This piece tops a gripper's 7.95 mm upright rod and forms the fixed half of its tilt joint. Measured from the rod's end face, the rod has a central socket 5 mm wide and 11 mm deep, with a 1.5 mm cross hole 2.5 mm down. The tilt axis lies 11 mm above the face. There an M6 screw, pulling about 5 kN, clamps the flat ear of an elbow against one side, 3 mm from the rod's axis; an 11.8 mm spring washer bears on the other side. The ear has a radius of 8 mm about the tilt axis, and the elbow must swing through at least 160°. The gripper pulls with 20 N up to 73 mm beyond the axis, and the joint must not slip. The parts ahead of it on the rod are too narrow for it to pass, so it is fitted last. Quantity: 1,500 a year.

The joint needs a stiff, flat blade on a round rod, so the head is turned from toughened 42CrMo4 bar and milled to 6 mm from both sides. The spigot, 4.97 mm across and 10 mm long, is bonded in the rod's socket and cross-pinned. It is weakest across the pin's hole: 20 N at 86.5 mm gives 1,730 / 6.4 = 270 MPa at most, well below the toughened bar's yield.

The 14 mm ball end is centred on the tilt axis, so above that axis the blade stays inside the ear's 8 mm radius. There its flats reach 6.3 mm from the axis. With a 6.2 mm screw hole the friction ring has a mean radius of 4.9 mm, and 5,000 × 0.12 × 4.9 = 2.9 N m holds against 1.5.

Below the blade a full round base, 2.5 mm high, sits on the rod and clears the ear by 0.5 mm. Nickel plating covers all but the bonded spigot.

The model, in CadQuery:

```python
"""Rod head. A ball-ended round, milled to a blade."""

import cadquery as cq

SOCKET_D = 5
CROSS_PIN_D = 1.5
CROSS_PIN_AT = 2.5
HEAD_D, HEAD_BASE, BLADE_T, HEAD_PIVOT = 14, 2.5, 6, 11
SPIGOT_D, SPIGOT_LENGTH = SOCKET_D - 0.03, 10  # bonded with retaining compound and pinned
M6_CLEAR = 6.2

head = (
    cq.Workplane("XZ")
    .lineTo(HEAD_D / 2 - 0.5, 0)
    .lineTo(HEAD_D / 2, 0.5)
    .lineTo(HEAD_D / 2, HEAD_PIVOT)
    .tangentArcPoint((0, HEAD_PIVOT + HEAD_D / 2), relative=False)
    .close()
    .revolve(360, (0, 0), (0, 1))
)
flats = (
    cq.Workplane("XY", origin=(0, 0, HEAD_BASE))
    .rarray(1, BLADE_T + HEAD_D, 1, 2)
    .rect(HEAD_D, HEAD_D)
    .extrude(HEAD_PIVOT + HEAD_D)
)
spigot = cq.Workplane("XY").circle(SPIGOT_D / 2).extrude(-SPIGOT_LENGTH).edges("<Z").chamfer(0.5)
pivot_hole = cq.Workplane("XZ").center(0, HEAD_PIVOT).circle(M6_CLEAR / 2).extrude(HEAD_D / 2, both=True)
pin_hole = cq.Workplane("XZ").center(0, -CROSS_PIN_AT).circle(CROSS_PIN_D / 2).extrude(HEAD_D / 2, both=True)

result = head.cut(flats).union(spigot).cut(pivot_hole).cut(pin_hole)
```
